- Closes the brake's space in an 80 mm square servo motor, and carries the rear shaft bearing and the encoder. Distances run rearward from its front joint face.
- Front neighbour: spigot 72 h7, 4.5 high, with an O-ring.
- Inside: a brake 68 across, ending at 32.5; its plug reaches 37.8 at radius 28.
- Bearing 35 x 11, front face at 34, free to slide; a wave washer, 1.5 high in place, pushes it forward with about 80 N.
- Rear neighbour: a cover with a 72 bore, 5 deep, its joint at 45.
- Encoder base: sits at 49.5, pilot 24, two M3 screws at radius 22.8, 0 and 180 degrees, reaching 6 deep.
- Four M4 tie screws at radius 40.15, from 30.2 degrees, every 90; four M4 cover screws likewise from 59.8, reaching 10 deep.
- Wet cleaning, IP55. 5,000 a year.

The bearing has to run true to the front joint, so the front register, the 35 mm seat and the encoder's 24 mm hole are bored in one chucking. The rear spigot, the deck and the screw holes follow; the walls stay as cast. At 5,000 a year that suits die-cast A380, with 0.7 degrees of draft outside.

- The brake's room narrows from 70.7 across behind the register to about 69.3 at the brake's back, which leaves 0.6 all round.
- The bearing sits in a boss of 42, with a 3.5 wall. The boss starts 1 mm behind the brake, and the plug lies beside it.
- The seat ends at 46.5: bearing plus washer.
- The tie screws' heads, 4 high, sink 4.5 below the rear joint, so the cover closes over them.
- The rear spigot has an O-ring groove with a 69.7 floor. In a 72 bore that squeezes a 1.5 cord by 23 %.
- Two bosses under the encoder's deck give its M3 screws 7.5 of depth.

CAD program (CadQuery, mm):

```python
"""Rear housing.

z runs rearward from the motor's mounting face. The front joint face lies at z = 111, so a distance from it is z - 111.
"""

import math
import cadquery as cq

FRAME = 80
RELIEF = 25.5
RELIEF_R = 6
LOBE_R = 2
HOUSING_Z = 111
COVER_Z = 156
SEAM = 0.5
PORT_X, PORT_Y = 34.7, 20.2
REGISTER_D = 72
SPIGOT_H = 4.5
FIT = 0.03
REGISTER_DEPTH = SPIGOT_H + 0.5
ORING_GROOVE_D = 69.7
ORING_GROOVE_W = 2
ORING_AT = 2
ORING_RAMP, ORING_RAMP_L = 0.5, 0.9
LEAD_IN = 0.4
STOCK = 0.5
CORE_DRAFT = 2
CLEAR = {2.5: 2.9, 3: 3.4, 4: 4.5, 5: 5.5, 6: 6.6}
PITCH = {2.5: 0.45, 3: 0.5, 4: 0.7, 5: 0.8, 6: 1, 10: 1.5}
REAR_BEARING = (15, 35, 11, 21.4)
REAR_BEARING_Z = 145
PORT_CBORE_D = 7.5
LOBE_CORE_D = 5.5
WAVE_H = 1.5
HOUSING_DRAFT = 0.7
WALL = 3.5
ROOM_D, REAR_BOSS_D, REAR_HOLE_D = 71, 42, 24
DECK_Z = COVER_Z + SPIGOT_H
WAVE_SEAT_Z = REAR_BEARING_Z + REAR_BEARING[2] + WAVE_H
TIE_HEAD_Z = COVER_Z - 4.5
BASE_SCREW_R = 22.8


def polar(r, angle):
    return r * math.cos(math.radians(angle)), r * math.sin(math.radians(angle))


def pinwheel(x, y):
    return [(x, y), (-y, x), (-x, -y), (y, -x)]


def lean(height, angle):
    return abs(height) * math.tan(math.radians(angle))


def level(z):
    return cq.Workplane("XY", origin=(0, 0, z))


TIE_PORTS, COVER_PORTS = pinwheel(PORT_X, PORT_Y), pinwheel(-PORT_X, PORT_Y)
BASE_SCREWS = [polar(BASE_SCREW_R, a) for a in (0, 180)]


def section(points, rounds=()):
    """A half section through the axis from (radius, z) points; rounds: (point number, radius)."""
    sketch = cq.Sketch().polygon([*points, points[0]])
    for k, radius in rounds:
        sketch = sketch.vertices(cq.selectors.NearestToPointSelector((*points[k], 0))).fillet(radius).reset()
    return cq.Workplane("XZ").placeSketch(sketch)


def frame_outline():
    """The square with relieved corners that all sections of the motor share."""
    lobes = ">X or <X or >Y or <Y"
    return (
        cq.Sketch()
        .rect(FRAME, FRAME)
        .rarray(FRAME, FRAME, 2, 2)
        .rect(FRAME - 2 * RELIEF, FRAME - 2 * RELIEF, mode="s")
        .reset()
        .vertices(f"not ({lobes})")
        .fillet(RELIEF_R)
        .reset()
        .vertices(lobes)
        .fillet(LOBE_R)
        .reset()
    )


def spigot_stock(face_z, way, bore):
    """The cast ring from which a spigot is turned; way is +1 toward the encoder."""
    r, top = REGISTER_D / 2 + STOCK, face_z + way * (SPIGOT_H + STOCK)
    return section([(bore / 2, face_z), (r + lean(SPIGOT_H + STOCK, CORE_DRAFT), face_z), (r, top), (bore / 2, top)])


def spigot_cut(face_z, way):
    """What the lathe takes off a joint face and its spigot, with the O-ring's groove."""
    r, g = (REGISTER_D - FIT) / 2, ORING_GROOVE_D / 2
    steps = [(FRAME, 0), (r, 0), (r, ORING_AT - ORING_GROOVE_W / 2), (g, ORING_AT - ORING_GROOVE_W / 2), (g, ORING_AT + ORING_GROOVE_W / 2),
             (r, ORING_AT + ORING_GROOVE_W / 2), (r, SPIGOT_H - LEAD_IN), (r - LEAD_IN, SPIGOT_H), (0, SPIGOT_H), (0, SPIGOT_H + 2), (FRAME, SPIGOT_H + 2)]
    return section([(x, face_z + way * h) for x, h in steps])


def register_cut(face_z, way):
    """What the lathe takes off a joint face and the bore that receives a spigot; way points into the piece."""
    r = REGISTER_D / 2
    steps = [(FRAME, 0), (r + ORING_RAMP, 0), (r, ORING_RAMP_L), (r, REGISTER_DEPTH), (0, REGISTER_DEPTH), (0, -2), (FRAME, -2)]
    return section([(x, face_z + way * h) for x, h in steps])


def circles(z, places, d):
    return level(z).pushPoints(places).circle(d / 2)


def drill_depth(size, thread_depth):
    """The full diameter of a blind tapped hole goes two pitches past its thread."""
    return thread_depth + 2 * PITCH[size]


def tapped_hole(size, depth):
    """A blind thread that runs down from z = 0, with the core hole and the drill's point below it."""
    core = (size - PITCH[size]) / 2
    end = -drill_depth(size, depth)
    return section([(0, 0), (size / 2, 0), (size / 2, -depth), (core, -depth), (core, end), (0, end - lean(core, 20))]).revolve().val()


COVER_THREAD_L, BASE_BOSS_Z = 11.5, 153


def rear_housing_casting():
    front, deck, shoulder = HOUSING_Z - STOCK, DECK_Z - WALL, COVER_Z - WALL
    seat, room = REAR_BEARING[1] / 2 - STOCK, ROOM_D / 2
    inside = [(0, front), (room, front), (room - lean(shoulder - front, 1.5), shoulder), (room - 3.2, shoulder + 1), (room - 3.5, deck), (REAR_BOSS_D / 2 + 0.6, deck), (REAR_BOSS_D / 2, REAR_BEARING_Z - STOCK),
              (seat + 0.15, REAR_BEARING_Z - STOCK), (seat - 0.3, WAVE_SEAT_Z - STOCK), (REAR_HOLE_D / 2 - STOCK, WAVE_SEAT_Z - STOCK), (REAR_HOLE_D / 2 - STOCK - 0.25, DECK_Z + STOCK), (0, DECK_Z + STOCK)]
    return (
        level(front)
        .placeSketch(frame_outline())
        .extrude(COVER_Z + STOCK - front, taper=HOUSING_DRAFT)
        .faces(">Z")
        .edges()
        .chamfer(STOCK + SEAM)
        .union(spigot_stock(COVER_Z, 1, 0).revolve())
        .cut(section(inside, [(2, 1), (4, 1.5), (5, 1.5)]).revolve())
        .union(circles(deck + 0.5, BASE_SCREWS, 7.5).extrude(BASE_BOSS_Z - deck - 0.5, taper=3))
        .cut(circles(front, COVER_PORTS, LOBE_CORE_D + 0.9).extrude(30, taper=1.8))
        .cut(circles(front, TIE_PORTS, LOBE_CORE_D + 0.9).extrude(28, taper=1.8))
        .cut(circles(COVER_Z + STOCK, TIE_PORTS, CLEAR[4] - 0.3).extrude(-13, taper=2.5))
        .cut(circles(COVER_Z + STOCK, COVER_PORTS, 3.2).extrude(-9, taper=2))
    )


seat = REAR_BEARING[1] / 2
bearing_cut = section([(0, REAR_BEARING_Z - 1), (seat + 1, REAR_BEARING_Z - 1), (seat, REAR_BEARING_Z), (seat, WAVE_SEAT_Z), (REAR_HOLE_D / 2, WAVE_SEAT_Z), (REAR_HOLE_D / 2, DECK_Z), (0, DECK_Z)])
cover_thread = tapped_hole(4, COVER_THREAD_L)

result = (
    rear_housing_casting()
    .cut(register_cut(HOUSING_Z, 1).revolve())
    .cut(spigot_cut(COVER_Z, 1).revolve())
    .cut(bearing_cut.revolve())
    .copyWorkplane(level(COVER_Z))
    .pushPoints(TIE_PORTS)
    .cboreHole(CLEAR[4], PORT_CBORE_D, COVER_Z - TIE_HEAD_Z)
    .copyWorkplane(level(COVER_Z))
    .pushPoints(COVER_PORTS)
    .cutEach(lambda loc: cover_thread.moved(loc), True)
    .cut(circles(DECK_Z, BASE_SCREWS, 3).extrude(BASE_BOSS_Z - DECK_Z - 1))
)
```
